Inside the breaker compartment's door a sliding latch bar rides on two 8 mm pins. Each pin needs a lug on the door to hold it; that lug is your part.

Take the pin's axis as datum. It lies level, across the door's width. The inner face of the door's 2 mm steel skin is 10 mm in front of it, and the door's rear edge 12 mm behind; nothing may stand out there. The bar is 4 mm thick and slides up and down beside the lug, nominally 1 mm from it. Its front edge runs 0.5 mm from the skin. The pin holds 9.5 mm between its head and its clip, bar included, and the bar needs at least 1 mm of side play.

In normal use the load is a few tens of newtons. An internal arc may pull the pin straight back from the skin with an estimated 2.4 kN, acting in the bar's middle plane. The door is painted. Quantity: 3,000 a year, two a panel.

The lug stands upright on the door's skin, edge on, so that the pull runs along its plate. It is 4 mm S235, laser cut, welded on and powder coated with the door. Bar and lug take 8 of the pin's 9.5 mm, which leaves 1.5 mm of side play.

Its foot is 36 mm long, for the weld. It ends 9 mm behind the pin's axis, 3 mm inside the door's rear edge, with rounded corners. The hole is 8.2 mm for the 8 mm pin. A powder coat of 0.06 to 0.1 mm would narrow it by 0.12 to 0.2 mm and could keep the pin out, so the hole is plugged while the door is coated.

The arc load decides the strength. In a lug 30 mm high, (30 − 8.2) × 4 = 87 mm² beside the hole would carry 2,400 N, or 28 MPa. With all the side play between them, the bar pulls 5.5 mm to one side of the lug, and that would bend it with 2,400 × 5.5 / 58 = 228 MPa. Together this would be 256 MPa, 9% over the steel's yield point of 235 MPa, and the lug would yield in an arc. So it is 36 mm high, which brings the sum down to 22 + 178 = 200 MPa. Even so it must be tested, and on a door, as the sum leaves out the 2 mm skin, which the pull bends too.

The weld must keep clear of the bar. A fillet on the bar's side would foul it. A 3 mm fillet on the far side alone would be bent open: 2,400 × 8.2 N mm on 36 × 2.1² / 6 = 26 mm³ makes about 750 MPa. So the foot has a 2 mm × 45° bevel along the bar's side, welded full and ground flush, with a 3 mm fillet on the far side. The flush bead then carries 2,400 × 8.2 / 3.7 = 5,300 N on 36 × 1.4 = 50 mm², or 106 MPa.

The model, in FreeCAD, shows the lug before welding:

```python
"""Latch lug."""

import FreeCAD as App
import Part
from FreeCAD import Vector

X = Vector(1, 0, 0)
PIN_HOLE = 8.2  # plugged while the door is powder coated
T = 2
WING = -27
LATCH_Y = -15
LATCH_T = 4

y_min = WING + T - LATCH_Y
lug = Part.makeBox(LATCH_T, 9 - y_min, 36, Vector(0, y_min, -18))

# Round the two corners at y = 9
corners = [
    e for e in lug.Edges
    if abs(e.CenterOfMass.y - 9) < 1e-6 and abs(abs(e.CenterOfMass.z) - 18) < 1e-6
]
lug = lug.makeFillet(4, corners)

# Bevel the foot along the bar's side, for a weld that is ground flush
foot = [
    e for e in lug.Edges
    if abs(e.CenterOfMass.x) < 1e-6 and abs(e.CenterOfMass.y - y_min) < 1e-6
]
lug = lug.makeChamfer(2, foot)

pin_hole = Part.makeCylinder(PIN_HOLE / 2, LATCH_T + 2, Vector(-1, 0, 0), X)
lug = lug.cut(pin_hole)

result = lug
Part.show(result)
```
